- Closes the underside of a drone's motor base, carries the speed controller on its inner face and a spray nozzle's tube below.
- Datum: the motor's axis.
- Seat: a recess of 87.5 mm diameter, 3.1 mm deep, with four M3 threads on a radius of 38.5 mm, at 45° to the arm. The room behind it is 85 mm across.
- Controller: potted, 67 mm across and 5 mm thick, with a 17 mm hole in its middle for the nozzle tube's screw, bonded on centrally. It passes about 710 W in hover, and its heat must leave through the cover.
- Nozzle tube: a central spigot of 11 mm diameter with a flat 4 mm from the axis, on the arm's side; an M5 screw pulls it up from inside. Its angle must be fixed.
- Spray can creep in past the motor and must not collect.
- 1,600 a year.

Heat, support and drainage meet in one flat disc. Aluminium 6061 takes the controller's heat to a face that hangs in the open air. A flat part with plain holes is quickest to laser cut, and sheet 3.04 mm thick sits flush in the recess.

The disc is 87 mm across, which leaves 0.25 mm all round, so it drops out by hand when its four screws are removed. Their holes are 3.4 mm.

The central opening copies the spigot's outline with 0.1 mm of play. Its flat sets the nozzle tube's angle without a second fastener.

Two 4 mm drain holes lie on the same 38.5 mm radius as the screws, at right angles to the arm. There they open into the ring between the 67 mm controller and the room's wall, where water would otherwise stand. They cannot drain the controller's middle hole, which if left empty would be a cup 5 mm deep round the M5 screw. Once that screw is tight, and before the cover goes on, the hole is filled with neutral-cure silicone sealant, level with the controller's top, so that water runs off to the ring and its drains. The sealant must be cut out before the nozzle tube can be changed. The disc is anodised against spray.

The model, in CadQuery:

```python
"""Base cover."""

import math
import cadquery as cq

CLEAR = {3: 3.4, 4: 4.5, 5: 5.5}  # clearance holes
COVER_SEAT_D = 87.5
COVER_T = 3.04
DRAIN_D = 4
COVER_SCREW_R = 38.5
DROP_KEY_D = 11
DROP_KEY_FLAT = 4
DROP_KEY_PLAY = 0.1


def drop_key(height, play=0):
    """The nozzle tube's spigot, whose flat faces the arm, towards -X."""
    r = DROP_KEY_D / 2 + play
    flat = DROP_KEY_FLAT + play
    y = math.sqrt(r**2 - flat**2)
    return (
        cq.Workplane("XY")
        .moveTo(-flat, -y)
        .threePointArc((r, 0), (-flat, y))
        .close()
        .extrude(height)
    )


cover = (
    cq.Workplane("XY")
    .circle(COVER_SEAT_D / 2 - 0.25)
    .extrude(COVER_T)
    .cut(drop_key(COVER_T, DROP_KEY_PLAY))
    .faces(">Z")
    .workplane(origin=(0, 0, COVER_T))
    .polarArray(COVER_SCREW_R, 45, 360, 4)
    .hole(CLEAR[3])
    .faces(">Z")
    .workplane(origin=(0, 0, COVER_T))
    .polarArray(COVER_SCREW_R, 90, 360, 2)  # spray that gets in runs out; sealant fills the controller's middle hole
    .hole(DRAIN_D)
)

result = cover
```
